The gas leaves our flow controller through a 3/4 inch (19.05 mm) tube, held by a compression nut and ferrule. Your part joins that tube to the unit's outlet port.

Port side: a parallel female G1/2 thread, 20.955 × 1.814 mm, 15 mm deep in aluminium, sealed with PTFE tape on the thread. Four M4 holes on a 27 mm square surround it, and a screw must still go into each.

Tube side: male 1-20 UNEF thread (25.4 mm) for the nut, and a cone of 40° included angle for the ferrule. The tube needs a stop. You have 40 mm beyond the port face.

The flow is 400 ln/min of dry nitrogen, near atmospheric pressure. With the line closed downstream the part sees 10 bar gauge. Customers undo and remake the tube joint, and must be able to do so without loosening the port thread. Plan on 1,500 pieces a year.

Two joints meet here: one made once, one remade by the customer. The ferrule presses on the cone each time, so the part is 316L, which resists denting better than brass. It is turned from 27 mm hexagon bar and passivated.

The hexagon is 10 mm long. A spanner on it takes the nut's torque, so the port thread stays undisturbed. At 27 mm it stands above the 25.4 mm nut thread, and its corners, 30.2 mm across, stay inside the ring of M4 holes.

The stub is a taper R1/2 thread, 11 mm long, which wedges the tape in the parallel port.

The tube enters a 19.2 mm socket, 14.5 mm deep, with 0.15 mm of play, and stops on a ledge 2.6 mm wide. The cone opens from 19.2 to 22 mm at the mouth.

The bore is 14 mm. At atmospheric pressure 6.7 l/s passes it at 6.7/0.154 = 43 m/s; an 11 mm bore would make that 70 m/s. The stub's relief still has a 2.2 mm wall.

The model, in CadQuery:

```python
"""Outlet adapter."""

import cadquery as cq
from math import radians, sqrt, tan

PORT_D = 20.955
STUB, ADAPTER_BORE, STUB_RELIEF = 11, 14, (18.4, 2.8)
TAPER, GAUGE_Z = 1 / 16, -1.5  # ISO 7 R1/2: the taper wedges the tape in the parallel port
OUTLET_HEX, OUTLET_HEX_Z, OUTLET_L = 27, (8.5, 18.5), 30
UNION_D = 25.4
UNION_NOSE = (23.6, 2)
SOCKET_D, CONE_D, CONE_ANGLE = 19.2, 22, 20
SOCKET_DEPTH = 14.5


def half_section(*points):
    """The face that a turned piece is revolved from, given as (diameter, z) corners."""
    return cq.Workplane("XZ").polyline([(d / 2, z) for d, z in points]).close()


def hexagon(flats, z0, z1):
    """Spanner flats with their corners skimmed, and chamfered at 30 degrees."""
    face, crest = flats - 0.2, round(1.12 * flats, 1)
    drop = (crest - face) / 2 * tan(radians(30))
    skim = half_section(
        (0, z0), (face, z0), (crest, z0 + drop), (crest, z1 - drop), (face, z1), (0, z1)
    ).revolve()
    return (
        cq.Workplane("XY", origin=(0, 0, z0))
        .polygon(6, 2 * flats / sqrt(3))
        .extrude(z1 - z0)
        .intersect(skim)
    )


def on_taper(z):
    return PORT_D + (z - GAUGE_Z) * TAPER, z


def port_stub(flats, hex_z):
    """The R1/2 male end and hexagon. Past the gauge plane lie 7.2 mm of thread, with flat crests."""
    neck, relief = STUB_RELIEF
    stub = half_section(
        (0, -STUB),
        (neck - 0.4, -STUB),
        on_taper(1.3 - STUB),
        on_taper(GAUGE_Z),
        (PORT_D, hex_z[0] - relief),
        (neck, hex_z[0] - relief),
        (neck, hex_z[0]),
        (0, hex_z[0]),
    ).revolve()
    return stub.union(hexagon(flats, *hex_z))


nose_d, nose_l = UNION_NOSE
cone_z = OUTLET_L - (CONE_D - SOCKET_D) / 2 / tan(radians(CONE_ANGLE))

union_end = half_section(
    (0, OUTLET_HEX_Z[1]),
    (UNION_D, OUTLET_HEX_Z[1]),
    (UNION_D, OUTLET_L - nose_l - 0.6),
    (nose_d, OUTLET_L - nose_l),
    (nose_d, OUTLET_L),
    (0, OUTLET_L),
).revolve()

socket = half_section(
    (0, OUTLET_L - SOCKET_DEPTH),
    (SOCKET_D, OUTLET_L - SOCKET_DEPTH),
    (SOCKET_D, cone_z),
    (CONE_D, OUTLET_L),
    (0, OUTLET_L),
).revolve()

result = (
    port_stub(OUTLET_HEX, OUTLET_HEX_Z)
    .union(union_end)
    .cut(socket)
    .faces(">Z")
    .workplane(origin=(0, 0, 0))
    .hole(ADAPTER_BORE)
)
```
